- Four to a machine, 600 a year: one on each side of the two ears that hold a 70 mm guide shaft. It thickens the ear round the shaft. On the outer side it also gives the shaft's end washer a face to bear on.
- Datum: shaft axis and the ear's face. The ear is 38 mm thick and alone locates the shaft; its edge comes as near as 56 mm to the axis.
- Outer side: the shaft ends 6.4 mm beyond the ear. An 80 mm washer is screwed to it over 0 to 3 mm of shims.
- Inner side: a slide block stops 12.9 mm from the ear.
- Axial load 1.7 kN, from bush friction.
- Open air, dust and rain.

A plain ring does both jobs, so one piece serves all four places. Thickness comes from the shaft's end. The washer must meet the ring with 0 to 3 mm of shims on the shaft, which allows 6.4 to 9.4 mm. Plate of 7.94 mm sits in the middle and leaves 5 mm to the slide block on the inner side.

The bore is 71 mm, half a millimetre clear of the shaft all round. Cut to 70 mm, it would have to be bored in line with the ear after welding. The washer still has a land 4.5 mm wide, and 1.7 kN on that is under 2 MPa.

An outside diameter of 104 mm leaves a 4 mm ledge on the ear at its narrowest point, enough for a fillet weld all round. It is laser-cut from S355, the same weldable steel as a frame ear, and needs no machining.

CAD program (build123d, mm):

```python
"""Ear boss."""

from build123d import *

T8 = 7.94
T38 = 38.1
TRAVEL = 250
END_GAP = 5  # the slide block stops so far short of the ring on the ear's inner side
BLOCK = 50
BLOCK_X = 71
UPPER_EAR, EAR_BOSS, EAR_BOSS_D = T38, T8, 104
UPPER_GUIDE = (70, UPPER_EAR + 2 * EAR_BOSS, BLOCK_X + BLOCK / 2 + TRAVEL + END_GAP)

with BuildPart() as boss:
    with BuildSketch():
        Circle(EAR_BOSS_D / 2)
        Circle(UPPER_GUIDE[0] / 2 + 0.5, mode=Mode.SUBTRACT)
    extrude(amount=EAR_BOSS)

result = boss.part
```
